A horizontal press ram of ground steel is held down by two strips, one along each upper edge, under a flat recess in a cast-iron cover. With the ram resting on its floor the gap is nominally 5.06 mm but differs from head to head, and 0.06 mm of play must remain; at the narrower head the cover overlaps the ram's edge by 13.5 mm, and it is 177 mm long, with two M6 screws 100 mm apart over the middle of each strip to keep it from creeping. The ram slides 12 mm a stroke under hand oiling, and its drive lifts it with 5.5 kN, 206 mm behind the guide's front; forty strips a year.

Phosphor bronze runs well against ground steel with little oil. The strip is milled from flat bar and drawn as milled, at 170 x 12 x 5.5 mm; its length and width fit under the narrower cover, and its thickness is ground to suit the head.

The lift acts behind the guide, so the rear ends carry most. Moments about the front give 5.5 x 206 / 145 = 7.8 kN in the middle of their rear third. Spread over that third of two strips, it is 7,800 / (2 x 12 x 57) = 5.7 MPa, and more at the edge until they have run in.

So much force must not stand on screw points. The strip beds on the cover with its whole back, and is ground to the thickness that leaves 0.06 mm in that head. Grinding a loose strip is easier than correcting a casting. But a strip milled to 5 mm would have nothing to grind off where the gap is over 5.06 mm: a gap of 5.2 mm would leave 0.2 mm of play. So it is milled 5.5 mm thick, which serves gaps up to 5.56 mm, and ground on the face that meets the ram, so that the screw seats keep their depth. At the nominal gap 0.5 mm comes off.

Two flat seats, 6.2 mm wide and 2.5 mm deep, take the M6 screws. The screws stop half a turn short of the floors and only peg the strip. Wear is made up with a new or shimmed strip.

The model, in build123d:

```python
"""Top gib."""

import math
from collections import namedtuple
from build123d import *

GIB_L = 170
GIB_T = 5.5  # as milled; the face z = 0, which meets the ram, is ground until 0.06 of play is left in its head
TOP_GIB_W = 12
GIB_SCREW_Y = 50
TOP_GIB_DIMPLE = 2.5  # the toggle lifts the ram's tail, so the top gibs bed on the cover; their screws only peg them, clear of the seats' floors
DOWN = (0, 0, -1)
LOW = (Align.CENTER, Align.CENTER, Align.MIN)
PITCH = {3: 0.5, 4: 0.7, 5: 0.8, 6: 1, 8: 1.25, 10: 1.5, 12: 1.75, 16: 2, 24: 3}
CLEARANCE = {4: 4.5, 5: 5.5, 6: 6.6, 8: 9, 10: 11, 12: 13.5}
COUNTERBORE = {8: (14, 9), 10: (18, 11)}
LEAD_IN = 0.5
DRILL_POINT = 140
Holes = namedtuple("Holes", "name kind d depth way points through pitch pilot countersink point", defaults=(False, None, None, None, DRILL_POINT))


def pilot_of(h):
    """Diameter and depth of the drill that makes, or goes ahead of, a hole."""
    if h.kind == "tap":
        pitch = h.pitch or PITCH[h.d]
        return round(h.d - pitch + 0.01, 1), h.pilot or h.depth + 3 * pitch
    if h.kind == "ream":
        return round(h.d) - 0.25, h.pilot or h.depth + 1.5
    return CLEARANCE[h.d] if h.kind == "sunk" else h.d, h.depth


def hole_section(h):
    """Half section of a hole: radius and depth."""
    r, (pilot, deep) = h.d / 2, pilot_of(h)
    edge = h.countersink / 2 - r if h.countersink else LEAD_IN * (h.kind in ("ream", "bore"))
    wall = [(r + edge, 0), (r, edge), (r, h.depth)] if edge else [(r, 0), (r, h.depth)]
    if h.kind == "sunk":
        d, sink = COUNTERBORE[h.d]
        wall = [(d / 2, 0), (d / 2, sink), (pilot / 2, sink), (pilot / 2, h.depth)]
    if h.through or h.kind in ("flat", "bore"):
        return [(0, 0), *wall, (0, h.depth)]
    below = [(pilot / 2, h.depth), (pilot / 2, deep)] if deep > h.depth else []
    return [(0, 0), *wall, *below, (0, deep + pilot / 2 / math.tan(math.radians(h.point / 2)))]


def outline(points):
    """A sketch through corners (u, v) or (u, v, radius)."""
    with BuildSketch() as sketch:
        with BuildLine():
            Polyline(*[p[:2] for p in points], close=True)
        make_face()
        for u, v, r in [p for p in points if len(p) > 2 and p[2]]:
            fillet(sketch.vertices().sort_by_distance((u, v, 0))[0], r)
    return sketch.sketch


def turned(section):
    """A solid of revolution about z from its half section (radius, z)."""
    with BuildPart() as part:
        revolve(Plane.XZ * outline(section), Axis.Z)
    return part.part


def cut_holes(groups):
    """Cuts the listed holes in the piece that is being built."""
    for h in groups:
        hole = turned(hole_section(h))
        add([Plane(origin=p, z_dir=h.way) * hole for p in h.points], mode=Mode.SUBTRACT)


def gib_holes(dimple):
    return [Holes("screw seats", "flat", 6.2, dimple, DOWN, [(s * GIB_SCREW_Y, 0, GIB_T) for s in (-1, 1)])]


width = TOP_GIB_W
dimple = TOP_GIB_DIMPLE

with BuildPart() as gib:
    Box(GIB_L, width, GIB_T, align=LOW)
    cut_holes(gib_holes(dimple))

result = gib.part
```
